Crates 600 mm long, which weigh up to 50 kg when full, roll sideways onto a deck between two guides 605 mm apart, sometimes 12 mm off centre, and a part at each of the four corners must lead them in. From the deck's centre, the straight guide ends at x = 135 and the deck at x = 217; an end plate's inner face is at y = 330 and its 2 mm top flange lies 23 mm above the rollers, while the crate's rim passes 9 to 12 mm above them. Sensor brackets on the flange share this part's M3 screws on the line y = 322, at x = 144 and 160, 160 and 176, 176 and 192 or 192 and 208, depending on the corner; the rollers push with 40 N, and 200 are needed a year.

Over the wedge's 81 mm, from 1 mm past the guide to the deck edge, a slope of 10° opens the way by 14 mm. With the guides' own 2.5 mm that catches a crate about 16 mm off centre. A steeper face would catch more, but 40 N of roller pull might then not slide the crate in. At 10° the face sees at most 40 / sin 10° = 230 N.

Friction takes much of that. At 0.2 between acetal and crate, which is an angle of 11.3°, the slope turns 40 N into 40 / tan 21.3° = 103 N sideways. A full crate weighs 490 N; at 0.4 on the rollers' polyurethane sleeves it takes 196 N to shift bodily. Nor does it swing in: the wedge meets its corner 200 mm ahead of its middle and 300 mm to the side, so the 103 N turn it by 20.6 Nm and the 40 N turn it back by 12. The 8.6 Nm left are under a quarter of the 196 N × 0.19 m = 37 Nm with which friction holds it, and the push is little over half of what shifts it. So crates up to about 26 kg slide in, but a full one stalls at the mouth: with the vehicle braked, the wedge misses the need.

The vehicle must therefore give way instead. It rolls in the direction in which the crate is off centre, and until the crate's edge is past the wedge, the crate's middle is still outside the deck and the rack bears it. At 3% of its 46 kg the vehicle rolls with 14 N, and the idle gearbox and motor may add 20, well under 103 N. So while the edge passes the wedge, the drive wheel has to stand straight, with its brake open and its motor without torque. Before the 200 are made, a full crate must be run in like this, 12 mm off centre to either side.

The wedge is 16 mm thick and hangs under the flange, so it spans from 7 to 23 mm above the rollers and covers the crate's rim.

Acetal slides well against a plastic crate. The outline is cut from sheet, with a 3 mm radius at the mouth.

Five M3 threads at 16 mm pitch go right through. They serve every bracket position and leave three free, one of which holds the wedge itself. As the piece is flat, turning it over gives its mirror image, so one part fits all four corners.

The model, in OpenSCAD:

```openscad
// Entry guide. It fits all four corners: turned over, it is its own mirror image.
//
// x and y run from the deck's centre; z = 0 is the middle of the thickness, 15 above the rollers.

$fn = 96;
eps = 0.01;

END_PLATE_HALF = 217;
GUIDE_GAP = 605;
GUIDE_HALF = 135;
ENTRY_X = GUIDE_HALF + 1;
ENTRY_ANGLE = 10;
ENTRY_T = 16;
ENTRY_BACK = 328;
ENTRY_THREADS = [144 : 16 : 208];
THREAD_D = 3;
BRACKET_Y = 322;

function entry_face(x) = GUIDE_GAP / 2 + (x - ENTRY_X) * tan(ENTRY_ANGLE);

// A round corner that touches the entry face; x is its centre.
module face_corner(x, r) {
    translate([x, entry_face(x) + r / cos(ENTRY_ANGLE)])
        circle(r, $fn = 144); // 2.5 degree steps put a point on each tangent
}

module outline() {
    x0 = ENTRY_X;
    x1 = END_PLATE_HALF;
    back = 1;
    hull() {
        face_corner(x0 + 1, 1);
        face_corner(x1 - 3, 3);
        translate([x0, ENTRY_BACK - back])
            square([x1 - x0, back]);
    }
}

difference() {
    linear_extrude(ENTRY_T, center = true)
        outline();
    for (x = ENTRY_THREADS)
        translate([x, BRACKET_Y, 0])
            cylinder(d = THREAD_D, h = ENTRY_T + 2 * eps, center = true);
}
```
